On a paint pump, a small pin senses the delivery pressure, up to 207 bar, and pushes upwards on a control spring; this part holds and guides the pin, seals it and joins it to the pump. With the pump's sensor face as zero, the part enters an M12 × 1 port threaded 9.5 mm deep under a 1.5 mm bonded seal of 12.7 mm inside and 18 mm outside diameter. The pin is 3.96 mm thick, its 7.4 mm head lies between 12 and 15 mm with the top edge tapering to 6.6 mm, a clip on it rests on the part at 32 mm, and it must be stopped after rising 3.8 mm; a 4 × 1.5 O-ring and a pressed 6.43 × 3.8 mm keeper ring go in from below, paint and thinners reach all of it, and 3,000 are needed yearly.

Everything goes in from below, so the bore steps down as it rises: 8 mm for the pin's head, 6.4 mm for keeper and O-ring, then a 4 mm guide 7 mm long. The O-ring's 1.5 mm cord sits in a gap of (6.4 − 3.96) / 2 = 1.22 mm, a squeeze of 19%.

A cone joins the 8 and 6.4 mm bores. It leads the O-ring in without cutting it, and it meets the pin's tapered head after 3.8 mm of rise.

Outside, 7 mm of M12 × 1 is followed by a 10.6 mm relief and a 17 mm hexagon that clamps the bonded seal. Above that a 12 mm neck reaches the clip's height.

The relief is the weakest section. Pressure inside the seal lifts the part with about 2,600 N, and 2,600 / 38 mm² = 69 MPa, to which tightening adds. Stainless 303 carries that, stands the paint and turns well from bar.

The model, in CadQuery:

```python
"""Actuator body. z = 0 is its lower end, 8 mm below the pump's sensor face, and z points up."""

import math
import cadquery as cq

ACTUATOR_D = 12
GLAND_D, GLAND_FROM, GLAND_TO = 6.4, 27, 33  # room for the pin's O-ring and its keeper
ACTUATOR_AF = 17


def hexagon(across_flats, height):
    return cq.Workplane("XY").polygon(6, across_flats / math.cos(math.radians(30))).extrude(height)


def turned(points):
    """Revolve a closed line of (diameter, z) points about Z."""
    return (
        cq.Workplane("XZ")
        .polyline([(d / 2, z) for d, z in points])
        .close()
        .revolve(360, (0, 0), (0, 1))
    )


outside = turned([
    (0, 0),
    (ACTUATOR_D - 1.4, 0), (ACTUATOR_D, 0.7), (ACTUATOR_D, 7),
    (10.6, 7), (10.6, 9.5),
    (19.7, 9.5), (19.7, 17), (ACTUATOR_AF, 17.5),
    (12, 17.5), (12, 39.5), (11, 40),
    (0, 40),
])

inside = turned([
    (0, 0),
    (8, 0), (8, 25.6),
    (GLAND_D, GLAND_FROM), (GLAND_D, GLAND_TO),  # the cone leads the O-ring in, and stops the pin's head
    (4, GLAND_TO), (4, 40),
    (0, 40),
])

result = outside.intersect(hexagon(ACTUATOR_AF, 40)).cut(inside)
```
